The transformer room of a substation has a door opening and an air inlet opening, both 1050 mm wide, and this part forms the seal's seat at the door's sill and head and the upper edge that the inlet's fixed grille is attached to: three a station, 600 a year. From the wall's outer face, the door's rim ends 30 mm in and squeezes a foam strip 15 mm wide to 8 mm, the side posts' own stops lie from 38 to 40 mm and jut 25 mm into the opening, and the grille stands at 40 mm, its edge 8 mm below the head. Lock bars end 32 mm from sill and head and pull outward on a keeper with a 120 mm foot behind the seat; rain and dust strike it from outside, and at the sill it must hold leaked oil on a floor of 2.8 m², whose slots lead it into a tray for 125 litres and on to the plant's oil pit. The transformer holds 500 litres.

An angle does all three jobs, so I use one piece at sill and head. It is cut from 2 mm DC01, folded once, welded in and painted with the house.

Its flat leg is 40 mm deep and lies on the floor or under the head. The upright leg's front is 38 mm behind the wall's face, which is the door's 30 mm plus 8 mm of squeezed seal, and so it lines up with the stops at the sides. At both ends the upright leg is cut away for 25 mm, where those stops stand.

The upright leg is 30 mm high. That seats the 15 mm strip, stays 2 mm clear of the lock bars' ends and overlaps the grille by 22 mm. At the sill it also acts as a dam: 0.03 m × 2.8 m² is about 84 litres. That is a sixth of the transformer's oil, so the dam keeps a leak in while it runs off through the floor's slots; it can't hold the whole of it. Its flat back takes the keeper, whose long foot spreads the lock's pull.

CAD program (build123d, mm):

```python
"""Low door stop."""

from build123d import *

WIDTH = 2200
LENGTH = 4800
SKIN = 2
WALL = 40
BEND = 3
POST_BEND = 5
STOP_W, STOP_H = 25, 30  # seats of the seals at the jambs, and at sill and head
POST_END, POST_NEAR, POST_FAR = 165, 110, 180  # legs of the corner posts
END_BAY = (-50, WIDTH / 2 - POST_END)
END_PANEL = (POST_END - WIDTH / 2, -215)
SIDE_PANEL = (POST_NEAR, 625)
DOUBLE_BAY = (740, 3400)
LOW_BAY = (3570, LENGTH - POST_FAR)
END_W, DOUBLE_W, LOW_W, END_PANEL_W, SIDE_PANEL_W = (b - a for a, b in (END_BAY, DOUBLE_BAY, LOW_BAY, END_PANEL, SIDE_PANEL))
UP = (0, 0, 1)
RIGHT = (1, 0, 0)
IN = (0, 1, 0)
CUT = Mode.SUBTRACT


def about(size, middle=0):
    return middle - size / 2, middle + size / 2


def grid(us, vs):
    return [(u, v) for u in us for v in vs]


def plane(axis, at):
    """Square to an axis. Sketches on it are in (y, z), (x, z) or (x, y)."""
    return {"X": Plane.YZ.offset(at), "Y": Plane.XZ.offset(-at), "Z": Plane.XY.offset(at)}[axis]


def prism(sketch, axis, span, mode=Mode.ADD):
    """Extrudes a sketch over a span of an axis."""
    extrude(plane(axis, min(span)) * sketch, amount=max(span) - min(span), dir={"X": RIGHT, "Y": IN, "Z": UP}[axis], mode=mode)


def outline(points):
    """A polygon; a third number rounds that corner."""
    flat = [tuple(p[:2]) for p in points]
    clockwise = sum(a[0] * b[1] - b[0] * a[1] for a, b in zip(flat, flat[1:] + flat[:1])) < 0
    with BuildSketch() as s:
        Polygon(*(flat[::-1] if clockwise else flat), align=None)
        for p in points:
            if len(p) == 3:
                fillet(s.vertices().sort_by_distance((p[0], p[1], 0))[0], p[2])
    return s.sketch


def rectangles(w, h, spots=((0, 0),), r=0):
    with BuildSketch() as s:
        with Locations(*spots):
            RectangleRounded(w, h, r) if r else Rectangle(w, h)
    return s.sketch


def folded(points, t, r=None):
    """Section of folded sheet. The metal lies left of the points; bends have the inside radius r, the usual one if not given."""
    line = [Vector(p[0], p[1]) for p in points]
    ways = [(b - a).normalized() for a, b in zip(line, line[1:])]
    near, far = [], []
    for i, p in enumerate(line):
        before, after = ways[max(i - 1, 0)], ways[min(i, len(ways) - 1)]
        q = p + Vector(-before.Y - after.Y, before.X + after.X) * (t / (1 + before.dot(after)))
        inside = points[i][2] if len(points[i]) == 3 else r or max(t, BEND)
        radii = ((), ()) if i in (0, len(ways)) else ((inside + t,), (inside,)) if before.cross(after).Z > 0 else ((inside,), (inside + t,))
        near.append((p.X, p.Y, *radii[0]))
        far.append((q.X, q.Y, *radii[1]))
    return outline(near + far[::-1])


length = LOW_W

with BuildPart() as p:
    prism(folded([(0, 0), (WALL, 0), (WALL, STOP_H)], SKIN), "X", about(length))
    prism(rectangles(2 * STOP_W, 2 * (POST_BEND + SKIN + 1), grid(about(length), [WALL])), "Z", (0, STOP_H), CUT)

result = p.part
```
